Five of these, standing round a steel band of 95 mm diameter and 42 mm height, make a fan wheel that turns in a 310 mm air ring at about 1,330 rpm, and at 1,500 rpm at most. Together they must move 1,400 m³/h in free air with about 0.3 N m. Axially there is room from 40 mm below the band's lower edge to 50 mm above it. The wheel makes 365,000 starts in ten years in damp cold rooms; 250,000 blades are needed a year.

The band is steel, so a weld is the simplest joint, and that points to steel sheet. I take S355, 1.21 mm thick, with a single camber radius of 220 mm, so that plain rolls can form it before the press adds beads and trims the edge.

The blade is set at 32.5° and leans 9.5°, and its root is cut to meet the round band in that position. The tip gives a 299 mm wheel, 5.5 mm clear of the ring. The leading edge sweeps forward to a point, and the outer corners are rounded to 2.5 mm.

The blade weighs about 0.12 kg, so at 1,500 rpm it pulls with 0.12 × 0.1 × 157² = about 300 N. That is little for the weld in tension; bending at its ends is the risk. A bead 4 mm high and about 20 mm wide therefore runs out from the root and stiffens it. I estimate 84 MPa at the weld's trailing end, to be tested. A second bead, 2 mm high, stiffens the outer part.

The model, in OpenSCAD:

```openscad
/*
Blade, drawn face up and not yet tilted: x runs outward along the crest of its camber, and the edge towards +y leads.

The origin is on the wheel's axis, 27 mm above the band's lower edge. To stand in the wheel, the blade is turned
32.5 degrees about x, which lifts the leading edge, and then 9.5 degrees about the wheel's fixed y, which lowers the tip.
*/

$fn = 96;
CAMBER_FN = 720;  // for the large radii of the camber

BLADE_T = 1.21;
CAMBER_R = 220;
BLADE_LEAN = 9.5;
BLADE_PITCH = 32.5;
// arcs from the root and back to it
LEADING_EDGE = [[85, 79.5], [97, 111]];
TRAILING_EDGE = [[147.5, -39], [95, -56.5]];
TIP_MIDDLE = [146, 30];
BLADE_CORNER_R = 2.5;
ROOT_Y = [-28:2:38];  // from the trailing to the leading edge
BEAD_ENDS = [[103, 62], [123, -24]];
BEAD_R = 5;
BEAD_H = 2;
// runs out from the band and takes the bending off the weld's end
ROOT_BEAD_END = [85, -6];
ROOT_BEAD_R = 14;
ROOT_BEAD_H = 4;
BAND_T = 1.5;
ROTOR_D = 92;
BAND_D = ROTOR_D + 2 * BAND_T;

function on_camber(x, y, below = 0) =
    [x, y, sqrt(pow(CAMBER_R - below, 2) - y * y) - CAMBER_R];

ROOT_BEAD_CENTRE = on_camber(ROOT_BEAD_END.x, ROOT_BEAD_END.y, ROOT_BEAD_R - ROOT_BEAD_H);

// Centre of the circle through three points.
function arc_centre(a, b, c) =
    let (u = b - a, v = c - a, d = 2 * (u.x * v.y - u.y * v.x))
    a + [v.y * (u * u) - u.y * (v * v), u.x * (v * v) - v.x * (u * u)] / d;

// Points of the shorter arc from p to q, without q itself.
function arc_points(centre, p, q, steps = $fn) =
    let (u = p - centre, v = q - centre, sweep = atan2(u.x * v.y - u.y * v.x, u * v))
    [for (i = [0:steps - 1])
        let (a = sweep * i / steps)
        centre + [u.x * cos(a) - u.y * sin(a), u.x * sin(a) + u.y * cos(a)]];

// Where two circles cross, on the same side of their centre line as the corner.
function crossing(c1, r1, c2, r2, corner) =
    let (
        d = norm(c2 - c1),
        e = (c2 - c1) / d,
        n = [-e.y, e.x],
        along = (r1 * r1 - r2 * r2 + d * d) / (2 * d)
    )
    c1 + along * e + sign((corner - c1) * n) * sqrt(r1 * r1 - along * along) * n;

function point_towards(centre, target, r) =
    centre + r * (target - centre) / norm(target - centre);

// Tangents that give a cubic spline continuous curvature; the end tangents stay fixed.
function smooth_tangents(p, h, t, rounds = 30) =
    rounds == 0 ? t :
    smooth_tangents(p, h, [for (i = [0:len(p) - 1])
        i == 0 || i == len(p) - 1 ? t[i] :
        (3 * ((p[i] - p[i - 1]) / pow(h[i - 1], 2) + (p[i + 1] - p[i]) / pow(h[i], 2))
            - t[i - 1] / h[i - 1] - t[i + 1] / h[i]) / (2 / h[i - 1] + 2 / h[i])
    ], rounds - 1);

// Points of a cubic spline through p, without the last one.
function spline_points(p, steps = 4) =
    let (
        n = len(p) - 1,
        h = [for (i = [0:n - 1]) norm(p[i + 1] - p[i])],
        first = (-11 * p[0] + 18 * p[1] - 9 * p[2] + 2 * p[3]) / (6 * h[0]),
        last = (11 * p[n] - 18 * p[n - 1] + 9 * p[n - 2] - 2 * p[n - 3]) / (6 * h[n - 1]),
        guess = [for (i = [0:n])
            i == 0 ? first : i == n ? last : (p[i + 1] - p[i - 1]) / (h[i - 1] + h[i])],
        t = smooth_tangents(p, h, guess)
    )
    [for (i = [0:n - 1], k = [0:steps - 1])
        let (u = k / steps, v = 1 - u)
        p[i] * (1 + 2 * u) * v * v + p[i + 1] * (3 - 2 * u) * u * u
            + h[i] * u * v * (t[i] * v - t[i + 1] * u)];

// A round-ended ridge that follows the camber.
module bead(start, end, radius, height, below) {
    run = end - start;
    spine = [for (k = [0, 0.5, 1])
        [k * norm(run), on_camber(0, start.y + k * run.y, radius - height).z]];
    centre = arc_centre(spine[0], spine[1], spine[2]);
    arc_r = norm(spine[0] - centre);
    angles = [for (p = [spine[2], spine[0]]) atan2(p.y - centre.y, p.x - centre.x)];

    translate([start.x, start.y, 0])
        rotate([90, 0, atan2(run.y, run.x)])
            translate([centre.x, centre.y, 0]) {
                rotate([0, 0, angles[0]])
                    rotate_extrude(angle = angles[1] - angles[0], $fn = CAMBER_FN)
                        translate([arc_r, 0])
                            circle(r = radius - below, $fn = 96);
                for (a = angles)
                    rotate([0, 0, a])
                        translate([arc_r, 0, 0])
                            rotate([90, 0, 0])
                                sphere(r = radius - below);
            }
}

// What lies under the cambered face and its two beads, that far below the blade's upper side.
module blade_form(below) {
    bead(BEAD_ENDS[0], BEAD_ENDS[1], BEAD_R, BEAD_H, below);

    // root bead
    translate([0, ROOT_BEAD_CENTRE.y, ROOT_BEAD_CENTRE.z])
        rotate([0, 90, 0]) {
            cylinder(r = ROOT_BEAD_R - below, h = ROOT_BEAD_CENTRE.x);
            translate([0, 0, ROOT_BEAD_CENTRE.x])
                sphere(r = ROOT_BEAD_R - below);
        }

    // camber
    translate([0, 0, -CAMBER_R])
        rotate([0, 90, 0])
            cylinder(r = CAMBER_R - below, h = 1.2 * TIP_MIDDLE.x, $fn = CAMBER_FN);
}

function root_height(y, below) =
    let (ridge = ROOT_BEAD_CENTRE.z
        + sqrt(max(pow(ROOT_BEAD_R - below, 2) - pow(y - ROOT_BEAD_CENTRE.y, 2), 0)))
    max(on_camber(0, y, below).z, ridge);

// Where the blade's square-cut root touches the band, with its upper or its lower edge.
function root_point(y) =
    let (
        c = cos(BLADE_PITCH),
        s = sin(BLADE_PITCH),
        reach = [for (below = [0, BLADE_T])
            let (z = root_height(y, below), v = y * c - z * s, w = y * s + z * c)
            sqrt(pow(BAND_D / 2, 2) - v * v) / cos(BLADE_LEAN) - w * tan(BLADE_LEAN)]
    )
    [max(reach), y];

ROOT = [for (y = ROOT_Y) root_point(y)];

module blade_outline() {
    root_start = ROOT[0];
    root_end = ROOT[len(ROOT) - 1];
    lead_corner = LEADING_EDGE[1];
    trail_corner = TRAILING_EDGE[0];

    lead = arc_centre(root_end, LEADING_EDGE[0], lead_corner);
    tip = arc_centre(lead_corner, TIP_MIDDLE, trail_corner);
    trail = arc_centre(trail_corner, TRAILING_EDGE[1], root_start);
    lead_r = norm(lead_corner - lead);
    tip_r = norm(lead_corner - tip);
    trail_r = norm(trail_corner - trail);

    // The leading edge is hollow, the tip and the trailing edge bulge.
    lead_round = crossing(lead, lead_r + BLADE_CORNER_R, tip, tip_r - BLADE_CORNER_R, lead_corner);
    trail_round = crossing(tip, tip_r - BLADE_CORNER_R, trail, trail_r - BLADE_CORNER_R, trail_corner);
    lead_out = point_towards(lead, lead_round, lead_r);
    tip_in = point_towards(tip, lead_round, tip_r);
    tip_out = point_towards(tip, trail_round, tip_r);
    trail_in = point_towards(trail, trail_round, trail_r);

    polygon(concat(
        spline_points(ROOT),
        arc_points(lead, root_end, lead_out),
        arc_points(lead_round, lead_out, tip_in, 32),
        arc_points(tip, tip_in, tip_out),
        arc_points(trail_round, tip_out, trail_in, 16),
        arc_points(trail, trail_in, root_start)
    ));
}

module blade() {
    difference() {
        intersection() {
            linear_extrude(height = 70, center = true)
                blade_outline();
            union()
                blade_form(0);
        }
        blade_form(BLADE_T);
    }
}

blade();
```
